Design the cylinder for an air-moved holding magnet on a robot gripper; eight are needed a year. Heights count from its lower face, on the bore's axis. A piston for a 35 mm bore travels 15 mm: its O-ring groove sweeps 25.8 to 44.2 mm, its guide band 18 to 39 mm, and its stop pad meets the roof at 51 mm. A foot that reaches 8 mm in closes the bottom, with an O-ring at its flange and above that an M38 × 1 thread, 5.8 mm long. Air at up to 6 bar arrives above and below the piston through M5 fittings on one face. An upright plate, square to that face and 24 mm from the axis, holds the body by six M4 screws: two columns 24 mm apart, at 13.5, 27.5 and 41.5 mm. Half the bodies have this plate on the opposite side. Expect dust and 200 N knocks.

Pressure hardly matters here: where the flutes in the sides leave 3.5 mm outside the foot's thread, 0.6 × 19 / 3.5 gives 3.3 MPa in the wall. The threads set the size. A 48 mm square leaves 6.5 mm beside the bore for the M5 ports, and more off-centre for M4 threads 7.1 mm deep. Both sides carry the six threads, so one body suits either mounting.

It is milled from 6061 and bored, then hard-anodised and polished inside for the seal. The lower port, at 13 mm, opens into a 36 mm relief, and a cone leads the O-ring from there into the bore. The upper port's lower edge is at 45.5 mm, above the seal's travel. In use, neither seal nor band crosses a hole. On their way in from below they pass the lower port, but the relief keeps it clear of the O-ring, which is 35.6 mm across.

The height of 57 mm leaves a 6 mm roof, 3 mm under the centring recess. Slots 3 mm wide take sensors. Two spare M5 ports on the front are blind and stop 0.54 mm short of the bore, so they must not be drilled deeper.

The model, in CadQuery:

```python
"""End body."""

from math import radians, tan
import cadquery as cq

SEAL_LEAD_L = 1.6
FOOT_SEAL_DEPTH = 1.2
FOOT_SEAL_W = 2.2
END_W, END_H, END_R = 48, 57, 4
END_RIB_W, END_RIB_H, END_SLOT = 24, 1.5, 3
END_LINE_X, END_LINE_W, END_LINE_DEPTH = -6.5, 1.5, 0.6
END_FLUTE_W, END_FLUTE_L, END_FLUTE_R, END_FLUTE_DEPTH = 8, 45, 3, 1.5
END_TOP_HOLES, END_CENTRE_D, END_CENTRE_DEPTH = 37, 8, 3
END_SCREW_Y, END_SCREW_ROWS = 12, (13.5, 27.5, 41.5)
END_SPARE_PORTS = (19.5, 41.5)  # plugged, and not drilled through to the bore
END_RELEASE_Z, END_GRIP_Z = 13, 48  # seal and band cross neither port in use, and pass the lower one clear, in the relief, on their way in
PORT_FACE_D, PORT_FACE = 9, 0.3
END_BORE, END_BORE_DEPTH, END_RELIEF_D, END_RELIEF_END = 35, 51, 36, 16
END_THREAD = 38
END_THREAD_END = 9.5
THREAD_RUN_OUT = 1.5
SIDES = (-1, 1)
DOWN = (0, 0, -1)
RIGHT = (1, 0, 0)
FRONT = (0, -1, 0)
BACK = (0, 1, 0)
PITCH = {2.5: 0.45, 3: 0.5, 4: 0.7, 5: 0.8, 6: 1, 8: 1.25, 10: 1.5}  # ISO 261 coarse
TAP_DRILL = {2.5: 2.05, 3: 2.5, 4: 3.3, 5: 4.2, 6: 5, 8: 6.8, 10: 8.5}
DRILL_POINT = 118
LEAD_IN = 0.4


def turned(points):
    """A round piece, from the (diameter, z) corners of half its section."""
    return cq.Workplane("XZ").polyline([(d / 2, z) for d, z in points]).close().revolve(360, (0, 0), (0, 1))


def drilling(at, way, points):
    """A hole from its mouth along way, from (diameter, depth) corners. Depths count from the mouth."""
    place = cq.Plane(origin=at, xDir=BACK if way[0] else RIGHT, normal=way)
    return turned(points).val().moved(place.location)


def tapped_through(at, way, m, depth):
    return drilling(at, way, [(0, 0), (m, 0), (m, depth), (0, depth)])


def tapped_blind(at, way, m, thread_depth, depth=None, sink_d=0, recess_d=0, recess=0):
    """A blind hole ends in the drill's point."""
    d = TAP_DRILL[m]
    depth = depth or thread_depth + 2 * PITCH[m]
    mouth = [(m, 0)]
    if sink_d:
        mouth = [(sink_d, 0), (m, (sink_d - m) / 2)]
    if recess:
        mouth = [(recess_d, 0), (recess_d, recess), (m, recess)]
    tip = depth + d / 2 / tan(radians(DRILL_POINT / 2))
    return drilling(at, way, [(0, 0), *mouth, (m, thread_depth), (d, thread_depth), (d, depth), (0, tip)])


def foot_seat(thread, thread_end, core_end):
    """A body's bore from below: lead-in, seat of the foot's O-ring, thread, core."""
    mouth = thread - 2 + 2 * FOOT_SEAL_DEPTH
    return [(mouth + 0.6, 0), (mouth, LEAD_IN), (mouth, FOOT_SEAL_W), (thread, FOOT_SEAL_W), (thread, thread_end), (thread - 1, thread_end), (thread - 1, core_end)]


END_CORE_END = END_THREAD_END + THREAD_RUN_OUT
END_INSIDE = [
    *foot_seat(END_THREAD, END_THREAD_END, END_CORE_END), (END_RELIEF_D, END_CORE_END), (END_RELIEF_D, END_RELIEF_END),
    (END_BORE, END_RELIEF_END + SEAL_LEAD_L), (END_BORE, END_BORE_DEPTH),
]
END_WALL = (END_W - END_BORE) / 2
END_HOLES = [
    *[tapped_blind((s * END_TOP_HOLES / 2, t * END_TOP_HOLES / 2, END_H), DOWN, 4, 10, sink_d=6) for s in SIDES for t in SIDES],
    *[tapped_blind((s * END_W / 2, t * END_SCREW_Y, z), (-s, 0, 0), 4, 7.1, depth=8.2) for s in SIDES for t in SIDES for z in END_SCREW_ROWS],
    *[tapped_through((0, END_W / 2, z), FRONT, 5, END_WALL + 0.5) for z in (END_RELEASE_Z, END_GRIP_Z)],
    *[tapped_blind((0, -END_W / 2 - END_RIB_H, z), BACK, 5, 5, depth=6.2, recess_d=PORT_FACE_D, recess=PORT_FACE) for z in END_SPARE_PORTS],
]

rib = cq.Workplane("XY").center(0, -END_W / 2).rect(END_RIB_W, 2 * END_RIB_H).extrude(END_H)
slots = cq.Workplane("XY").rarray(END_RIB_W + END_SLOT, END_W, 2, 2).rect(END_SLOT, 2 * END_SLOT).extrude(END_H)  # sensor slots
centre = cq.Workplane("XY", origin=(0, 0, END_H)).circle(END_CENTRE_D / 2).extrude(-END_CENTRE_DEPTH)
flute = cq.Workplane("XY").box(2 * END_FLUTE_DEPTH, END_FLUTE_W, END_FLUTE_L).edges("|X").fillet(END_FLUTE_R)
line = (
    cq.Workplane("XZ", origin=(END_LINE_X, -END_W / 2 - END_RIB_H, END_H / 2))
    .slot2D(END_FLUTE_L, END_LINE_W, 90)
    .extrude(-END_LINE_DEPTH)
)

body = (
    cq.Workplane("XY")
    .box(END_W, END_W, END_H, centered=(True, True, False))
    .edges("|Z")
    .fillet(END_R)
    .union(rib)
    .cut(slots)
    .cut(turned([(0, 0), *END_INSIDE, (0, END_BORE_DEPTH)]))
    .cut(centre)
)
for s in SIDES:
    body = body.cut(flute.translate((s * END_W / 2, 0, END_H / 2)))
body = body.cut(line)
for hole in END_HOLES:
    body = body.cut(cq.Workplane(obj=hole))

result = body
```
